A pressure-sensitive safety edge runs across the front of our driverless truck and needs a firm backing; if the backing yields, the edge switches late.

The edge's rail is bowed to a radius of 2,300 mm and spans 7.7° to each side of the truck's centreline. It covers z 63 to 103 above the floor. M6 screws enter the rail from behind at -6, 0 and +6°, at z 83. Its 5 mm cable comes out of the back at +3°, same height. Below is a steel plate with its top at z 45, which your part can stand on. Safety scanners at both ends look out at about z 117, so stay below z 112. A bump can push anywhere along the edge. We build 200 trucks a year, with one of these on each.

The rail is already bowed, so its backing has to follow the same 2,300 mm radius and touch it over the whole length. A strip of 6.35 mm S235 does that. It is laser-cut flat with its holes and then rolled; at such a large radius the holes hardly change shape.

The strip is 60 mm high. It stands on the plate at z 45 and ends at z 105, which backs the rail fully and stays below the scanners' view. It spans the same 7.7° to each side, about 618 mm in all. Welded along its foot, it can't fold back at the ends when a bump lands there.

Three 6.6 mm holes take the M6 screws from behind. A 10 mm hole passes the edge's cable with room to spare.

The part in build123d (millimetres):

```python
"""Guard bar."""

import math
from build123d import *

UP = (0, 0, 1)
ON_BASE = (Align.CENTER, Align.CENTER, Align.MIN)
T6 = 6.35
CLEAR = {3: 3.4, 4: 4.5, 5: 5.5, 6: 6.6, 8: 9, 10: 11, 12: 13.5, 16: 17.5, 22: 22.5}
GUARD_Z = (45, 147)
EDGE_X, EDGE_R, EDGE_ANGLE, EDGE_Z, EDGE_TOP, EDGE_BOLT_ANGLES, EDGE_CABLE_ANGLE = 772, 2300, 7.7, 83, 105, (-6, 0, 6), 3


def at(x, y, z, way=UP):
    """The place of a round part whose own z points along way."""
    return Location(Plane((x, y, z), x_dir=(0, 1, 0) if abs(way[0]) > 0.9 else Vector(1, 0, 0) - Vector(way) * way[0], z_dir=way))


def polar(radius, angle, centre=(0, 0)):
    return centre[0] + radius * math.cos(math.radians(angle)), centre[1] + radius * math.sin(math.radians(angle))


def outline(points, plane=Plane.XY, blend=fillet):
    """A face through (u, v) corners; a third number rounds that corner."""
    with BuildSketch() as sketch:
        Polygon(*[p[:2] for p in points], align=None)
        for p in points:
            if len(p) > 2:
                blend(sketch.vertices().sort_by_distance((*p[:2], 0))[0], p[2])
    face = sketch.face()
    return plane * (face if face.normal_at().Z > 0 else -face)


def oblong(u, v, radius=0, plane=Plane.XY):
    """A rectangle over the spans u and v."""
    return outline([(a, b, radius)[: 3 if radius else 2] for a, b in ((u[0], v[0]), (u[1], v[0]), (u[1], v[1]), (u[0], v[1]))], plane)


def bosses(d, spots, way, length, mode=Mode.ADD):
    with Locations(*[at(*p, way) for p in spots]):
        Cylinder(d / 2, length, align=ON_BASE, mode=mode)


def holes(d, spots, way, depth):
    bosses(d, spots, way, depth, Mode.SUBTRACT)


EDGE_AXIS = Axis((EDGE_X - EDGE_R, 0, 0), UP)


def edge_spot(radius, angle):
    return polar(radius, angle, (EDGE_X - EDGE_R, 0))


with BuildPart() as bar:
    revolve(oblong((EDGE_X - T6, EDGE_X), (GUARD_Z[0], EDGE_TOP), plane=Plane.XZ).rotate(EDGE_AXIS, -EDGE_ANGLE), EDGE_AXIS, 2 * EDGE_ANGLE)
    for angle in EDGE_BOLT_ANGLES:
        holes(CLEAR[6], [(*edge_spot(EDGE_R - T6 - 1, angle), EDGE_Z)], (*polar(1, angle), 0), T6 + 2)
    holes(10, [(*edge_spot(EDGE_R - T6 - 1, EDGE_CABLE_ANGLE), EDGE_Z)], (*polar(1, EDGE_CABLE_ANGLE), 0), T6 + 2)

result = bar.part
```
